The hinges of an air-shower door are screwed to a jamb of 1 mm stainless sheet, too thin to thread. This plate lies behind it, inside a hollow column. Sizes are from the hinge pin's axis along the jamb, and from the middle of the hinge leaf's height.

- Four M4 countersunk screws, 10 long, at 20 and 38 mm from the axis and 20 mm above and below the middle.
- They pass a 3 mm leaf and 7 mm holes in the jamb. Leaf and plate shift together by 1.5 mm each way until the pins are in line, and are then clamped.
- Inside the column the jamb is flat and free from 12 to 60 mm.
- The door weighs about 32 kg. A person leaning on it when open can load the top hinge with about 1.2 kN.
- 1,800 a year.

Once the hinge is set, only friction keeps it there, so the plate has to clamp firmly and spread the grip well past the jamb's 7 mm holes. With friction of 0.15 on both faces of the jamb, 1.2 kN needs 1200 / (4 x 2 x 0.15) = 1 kN of clamping force in each screw, which an M4 gives easily.

The plate is 4 mm thick, as much as the screws' diameter. Leaf, jamb and plate add up to 8 mm, so a 10 mm screw fills the whole thread.

It is 90 mm high and reaches 25 mm beyond the screws at top and bottom. Along the jamb it runs from 13.5 to 56.5 mm, so it can shift by 1.5 mm either way and stay on the flat.

It is cut by laser from stainless 304, the same as the jamb, and its four threads are tapped in a jig.

CAD program (CadQuery, mm):

```python
"""Hinge backing plate."""

import cadquery as cq

CORNER_R = 3  # of the plate's corners
HINGE_BACKING_T = 4
LEAF_BACKING_X, LEAF_BACKING_W, LEAF_BACKING_H = 35, 43, 90  # the tapped plate in the jamb
LEAF_SCREWS = [(y, z) for y in (20, 38) for z in (-20, 20)]  # from the pin's axis and the leaf's middle

plate = (
    cq.Workplane("XY")
    .center(LEAF_BACKING_X, 0)
    .rect(LEAF_BACKING_W, LEAF_BACKING_H)
    .extrude(HINGE_BACKING_T)
    .edges("|Z")
    .fillet(CORNER_R)
    .faces(">Z")
    .workplane(origin=(0, 0, 0))
    .pushPoints(LEAF_SCREWS)
    .hole(4)  # M4
)

result = plate
```
